This piece closes an opening in the side of a robot's elbow and carries the user's connections: a round socket with an M32 × 1.5 thread, a cable gland M20 × 1.5 and an air union M14 × 1. Hands can't get behind it once it is on.

The housing has three M4 threads; take the first as datum, x forward and y up. The others are at (79, 54) and (79, −25) mm. Openings in the housing let the fittings' tails in: socket at (56, 28), gland at (23, 3), union at (61, −13). The flat seat runs from x = −11 to 90 and from y = −36 to 65, with the two rear corners cut off, from (−11, 11) to (46, 65) and from (−11, −11) to (43, −36).

A foam gasket lies under it, held to 1 mm by shims at the screws. Protection is IP65, with coolant splash. 500 a year.

Nobody can hold a nut behind this plate, so the three fittings screw straight into it. That sets the thickness: 5 mm gives the M32 × 1.5 socket more than three turns of thread, the M20 × 1.5 gland as many, and the M14 × 1 union five. It also keeps the plate flat between only three screws, so the foam stays squeezed.

Aluminium 5052-H32 resists coolant and adds little weight at the elbow. The outline and the three 4.5 mm screw holes are laser cut, the large threads are then machined, and the plate is painted.

The outline follows the seat and stays about 3 mm inside its edge. Its screws sit 8 mm from the nearest straight edges, and the corners are rounded at 11 mm, which leaves 6.8 mm at the two front screws.

The part in FreeCAD (millimetres):

```python
"""Elbow side plate. x points forward and y up, as in the brief, but the first screw lies at (23, 118); z = 0 is the face on the gasket, and z points out of the elbow."""

import FreeCAD as App
import Part
from FreeCAD import Vector

CLEAR = {3: 3.4, 4: 4.5, 5: 5.5, 6: 6.6, 8: 9, 10: 11, 14: 15.5}

AIR_THREAD = 14
SIDE_PLATE, SIDE_PLATE_R, SIDE_PLATE_T = [(15, 128), (70, 180), (110, 180), (110, 85), (67, 85), (15, 109)], 11, 5
SIDE_PLATE_SCREWS = [(23, 118), (102, 172), (102, 93)]
USER_SOCKET, USER_GLAND, USER_AIR = ((79, 146), 32), ((46, 121), 20), ((84, 105), AIR_THREAD)  # place, thread


def side_plate_blank():
    points = [Vector(x, y, 0) for x, y in SIDE_PLATE]
    face = Part.Face(Part.makePolygon(points + points[:1]))
    plate = face.extrude(Vector(0, 0, SIDE_PLATE_T))
    upright = [e for e in plate.Edges if e.BoundBox.ZLength > SIDE_PLATE_T / 2]
    return plate.makeFillet(SIDE_PLATE_R, upright)


holes = [(at, CLEAR[4]) for at in SIDE_PLATE_SCREWS] + [USER_SOCKET, USER_GLAND, USER_AIR]
tools = [Part.makeCylinder(d / 2, SIDE_PLATE_T + 2, Vector(x, y, -1)) for (x, y), d in holes]

result = side_plate_blank().cut(tools)
Part.show(result)
```
